This wall closes the rear of the equipment hood on an outdoor glass-lifting machine and ties the hood's two steel side plates together. With the middle of its foot on the chassis floor as datum, and heights measured up the wall, which leans back 13°, the side plates' inner faces are 302 mm to each side; the chassis spine passes through the middle, 60 mm to each side and 364 mm up, and the removable lid's underside lies 580 mm up across the middle 476 mm, then falls to 541 mm at the side plates. Two bundles of hoses and cables, each up to 145 mm wide and 40 mm high, cross it 155 mm to each side of the middle and 488 mm up, and 200 walls are needed a year.

The wall has to brace the hood, straddle the spine and let two wide bundles through. One flat plate does all three. I cut it by laser from 8 mm S355, so the notch and both openings come in the same cut, and weld it to the side plates and the spine.

It is 602 mm wide, in the 604 mm between the side plates. The notch is 122 mm wide, for the 120 mm spine, and 365 mm high, about 1 mm over the top of the spine. Cut to the full 604 mm and 120 mm, the wall would have no play sideways, and a spine welded slightly too wide, or side plates slightly too close, would keep it from going in. These sizes leave 1 mm a side for the welds to bridge. The top edge is 577 mm up in the middle and slopes to 537 mm at the sides, so it stays a few millimetres under the lid, which can then seat on its own edges.

Each bundle gets a round-ended slot of 170 × 50 mm. That leaves room for rubber edging, which keeps the cut steel off the hoses, and there are no corners to start a crack.

The part in CadQuery (millimetres):

```python
"""Hood rear wall."""

import math
import cadquery as cq

FLOOR_Z = 180
SPINE_IN, KEEL_T = 50, 10
SPINE_OUT = SPINE_IN + KEEL_T
DECK_Z = 545
HOOD_OUT = 310
HOOD_T = 8
WALL_LEAN = 13
WALL_PLAY = 1  # a side, to the spine and to the side plates; the welds bridge it
HOOD_IN = HOOD_OUT - HOOD_T
HOSE_SLOT = (155, 488, 170, 50)  # in the rear wall: from the middle, up the wall, long, high
CROWN_X = 238


def cos(degrees):
    return math.cos(math.radians(degrees))


def both_sides(half):
    """An outline that is symmetric about its upright axis, from its right half."""
    return [*half, *[(-x, y) for x, y in reversed(half)]]


gap, deck = SPINE_OUT + WALL_PLAY, (DECK_Z - KEEL_T - FLOOR_Z) / cos(WALL_LEAN) + 1
x, up, long, high = HOSE_SLOT

result = (
    cq.Workplane("XZ")
    .polyline(both_sides([(gap, deck), (gap, 0), (HOOD_IN - WALL_PLAY, 0), (HOOD_IN - WALL_PLAY, 537), (CROWN_X, 577)]))
    .close()
    .pushPoints([(-x, up), (x, up)])
    .slot2D(long, high)
    .extrude(-HOOD_T)
)
```
